In a robot's shoulder a servo motor drives a grease-filled reducer in line. A piece between them must join the two and keep the grease out of the motor. Datum: the reducer's rear face, on the common axis.

- Reducer: bore 74 mm, 6 mm deep, with a 78 x 1.5 mm O-ring in the face round it; four M6 threads on 112 mm; two grease ways 55 mm from the axis, 20° to each side of one of these threads.
- Motor: 80 mm square, pilot 70 x 3 mm, four M6 screws on 90 mm, turned 45° from the reducer's; it reaches the reducer through a 19 mm shaft, 35 mm long.
- The reducer's input sleeve, 30 mm across, turns at up to 4,700 rpm and needs a 30 x 47 x 7 seal.
- Grease must be filled and vented from the motor's side.
- The assembled drive slides in through a 128 mm bore.
- Motor torque peaks at 7 N m; the motor weighs 2.8 kg.
- 1,000 a year.

Everything that matters here is round and shares one axis: two pilots and a seal seat. So I turn it from 6061-T6 and drill it afterwards. The loads are small, and aluminium saves mass on a moving joint.

The outside is 127.4 mm, which passes the 128 mm bore. The flange is 10 mm thick, enough for full M6 threads for the motor. A 73.96 mm spigot centres it in the reducer.

The motor's pocket is 4.15 mm deep for a 3 mm pilot. The remaining 1.15 mm squeezes an O-ring of 1.5 mm cord. Behind it lies the 47 mm seal seat, 7.3 mm deep, against a lip with a 36 mm hole that clears the sleeve.

Two M6 holes go straight through to the grease ways, one to fill and one to vent, and take plugs. On the reducer's side each has a 10 mm recess, 1.15 mm deep, for its own O-ring, so grease can't creep out between the faces. The reducer's O-ring does the same round the spigot.

The model, in FreeCAD:

```python
"""Shoulder adapter."""

import math
import FreeCAD as App
import Part
from FreeCAD import Vector

CLEAR = {3: 3.4, 4: 4.5, 5: 5.5, 6: 6.6, 8: 9, 12: 13.5}


def polar(r, angle, centre=(0, 0)):
    return centre[0] + r * math.cos(math.radians(angle)), centre[1] + r * math.sin(math.radians(angle))


def ring(pcd, count, start=0):
    return [polar(pcd / 2, start + 360 * k / count) for k in range(count)]


FIT = 0.04  # off every pilot and spigot

# Motor
motor_pilot, motor_pilot_h, motor_pcd, motor_screw = 70, 3, 90, 6

# Cycloidal reducer
body, screw, hub, seal, spigot_d, rear_pcd, adapter, ports_angle = 128, 6, 30, 47, 74, 112, 10, 180

SPIGOT_H = 5
SEAL_W = 7
CORD = 1.5
GROOVE_H = 1.15
PORT_RING = 7


def drill(points, d, z, depth):
    """Cylinders of diameter d, from z up by depth."""
    return [Part.makeCylinder(d / 2, depth, Vector(x, y, z)) for x, y in points]


def outline(points):
    """A polygon in the XZ plane."""
    corners = [Vector(x, 0, z) for x, z in points]
    return Part.Face(Part.makePolygon(corners + corners[:1]))


def adapter_shape():
    r, spigot, low, high = body / 2 - 0.3, (spigot_d - FIT) / 2, -adapter, SPIGOT_H - 0.3
    pilot, floor = motor_pilot / 2, low + motor_pilot_h + GROOVE_H
    outside = [(r - 0.5, low), (r, low + 0.5), (r, 0), (spigot, 0), (spigot, high - 0.5), (spigot - 0.5, high)]
    inside = [(pilot + 0.5, low), (pilot, low + 0.5), (pilot, floor), (seal / 2 + 0.4, floor), (seal / 2, floor + 0.7),
              (seal / 2, floor + SEAL_W + 0.3), (hub / 2 + 3, floor + SEAL_W + 0.3), (hub / 2 + 3, high)]
    return outline(outside + inside[::-1]).revolve(Vector(0, 0, 0), Vector(0, 0, 1), 360)


def unit_adapter_holes():
    """Reducer screws, motor screws, the two grease ports (fill and vent) and the seats of their O-rings."""
    ports = [polar(rear_pcd / 2 - 1, 180 - ports_angle + side) for side in (-20, 20)]
    return (drill(ring(rear_pcd, 4), CLEAR[screw], -adapter, adapter)
            + drill(ring(motor_pcd, 4, 45), motor_screw, -adapter, adapter)
            + drill(ports, 6, -adapter, adapter)
            + drill(ports, PORT_RING + 2 * CORD, -GROOVE_H, GROOVE_H))


result = adapter_shape()
for hole in unit_adapter_holes():
    result = result.cut(hole)
result = result.removeSplitter()
Part.show(result)
```
